For the last approach to a coordinate, the operator of our jig borer swings a small worm into a worm wheel; for coarse moves it must be out of the way. This part carries the worm and does the swinging. Two per machine, 80 a year.

It turns in a 36 mm bore in a cast-iron housing. The bore's axis passes 66 mm from the wheel's axis and 3.5 mm to one side of the wheel's mid-plane. In mesh, the worm must lie in that plane, 64 mm from the wheel's axis. The teeth then overlap by 3.2 mm.

The worm's journal is 13.95 mm. A shoulder below and a knob above locate it, 58.2 mm apart. The worm's middle is 84 or 110 mm below the housing's face, and the wheel limits this part to 55 mm below that face. An M6 set screw can enter through the housing, 14 mm below the face, from the side away from the wheel; its tip is locked 15.2 mm from the bore's axis. A 5 × 50 mm pin serves as handle. Loads are finger forces.

An eccentric bore does the whole job. The worm has to sit 2 mm toward the wheel and 3.5 mm aside from the sleeve's axis, which makes an eccentricity of 4 mm. Swung through 60°, it moves back 4 mm and returns to the same plane. The teeth overlap by 3.2 mm, so they part with 0.8 mm to spare.

One milled slot both holds the sleeve in and limits it. It is 6.2 mm wide, which gives the M6 screw 0.1 mm on each side. The flange already stops the sleeve downward, so 0.1 mm of end play is left. Its flat floor, 12 mm from the axis, meets the screw's tip at 30° each way.

The sleeve reaches 50 mm down and has a flange 60 mm wide and 8 mm thick. The 14 mm bore is thus 58 mm long, which steadies a worm that overhangs by up to 60 mm. The flange also takes the handle's hole.

Grey iron runs well against the steel journal, so no bush is needed. The sleeve is turned from continuous-cast bar; bore and slot follow on the mill.

The model, in build123d:

```python
"""Fine worm sleeve. A set screw's tip in the slot keeps it in and ends its swing."""

import math
from build123d import *

UP = (0, 0, 1)
REAR = (1, 0, 0)
FRONT = (-1, 0, 0)
LEFT = (0, 1, 0)
CUT = Mode.SUBTRACT
PLAY = 0.05
SLEEVE_D = 36
SLEEVE_L = 50
SLEEVE_THROW = 4
SLEEVE_FLAT = 12
SLEEVE_SLOT_Z = -14


def on(point, way=UP, turn=0):
    """The place at point whose z runs along way; its x is the part's x, or y where way is along x."""
    return Plane(point, x_dir=LEFT if way in (REAR, FRONT) else REAR, z_dir=way).location * Rot(0, 0, turn)


BED = Location()
SLEEVE_HANDLE = on((14, 0, 4), REAR)


def outline(points, plane=Plane.XY):
    """A face through corners (u, v) or (u, v, radius)."""
    corners = []
    for k, point in enumerate(points):
        here, radius = Vector(point[:2]), point[2] if len(point) > 2 else 0
        a, b = ((Vector(points[j % len(points)][:2]) - here).normalized() for j in (k - 1, k + 1))
        half = math.radians(a.get_angle(b)) / 2
        corners.append([here + a * radius / math.tan(half), here + (a + b).normalized() * radius * (1 / math.sin(half) - 1), here + b * radius / math.tan(half)] if radius else [here])
    edges = []
    for k, corner in enumerate(corners):
        if (corner[0] - corners[k - 1][-1]).length > 1e-6:
            edges.append(Edge.make_line(corners[k - 1][-1], corner[0]))
        if len(corner) > 1:
            edges.append(Edge.make_three_point_arc(*corner))
    return plane * Face(Wire(edges))


def both(half):
    return -half, half


def block(xs, ys, zs, edge=0, mode=Mode.ADD, place=BED):
    """A box between limits; edge rounds all its edges."""
    with BuildPart() as feature:
        with Locations((sum(xs) / 2, sum(ys) / 2, sum(zs) / 2)):
            Box(*(abs(b - a) for a, b in (xs, ys, zs)))
        if edge:
            fillet(feature.edges(), edge)
    add(place * feature.part, mode=mode)


def turned(points, place=BED, mode=Mode.ADD):
    """A half section (r, z) revolved about the z of place."""
    with BuildPart() as feature:
        revolve(outline(points, Plane.XZ), Axis.Z)
    add(place * feature.part, mode=mode)


def boss(diameter, start, end, place=BED, edge=0, mode=Mode.ADD):
    turned([(0, start), (diameter / 2, start), (diameter / 2, end, edge), (0, end)], place, mode)


def bore(diameter, start, end, place=BED):
    boss(diameter, start, end, place, mode=CUT)


def stepped(start, steps, place=BED, lead=0.8, mode=Mode.ADD, blind=0):
    """A shaft along z through steps (diameter, end), chamfered at both ends; as a cut, a stepped bore with lead-ins, blind at its start (-1) or end (1)."""
    points, z = [], start
    for diameter, end in steps:
        points += [(diameter / 2, z), (diameter / 2, end)]
        z = end
    (r0, _), (r1, _), side = points[0], points[-1], lead if mode == CUT else -lead
    first = points[:1] if blind < 0 else [(r0 + side, start), (r0, start + lead)]
    last = points[-1:] if blind > 0 else [(r1, z - lead), (r1 + side, z)]
    turned([(0, start), *first, *points[1:-1], *last, (0, z)], place, mode)


with BuildPart() as sleeve:
    stepped(-SLEEVE_L, [(SLEEVE_D - PLAY, 0), (60, 8)])
    bore(14, -SLEEVE_L, 8, Pos(0, -SLEEVE_THROW))
    block((SLEEVE_FLAT, SLEEVE_D), both(SLEEVE_D), (SLEEVE_SLOT_Z - 3.1, SLEEVE_SLOT_Z + 3.1), mode=CUT)
    bore(5, 0, 20, SLEEVE_HANDLE)

result = sleeve.part
```
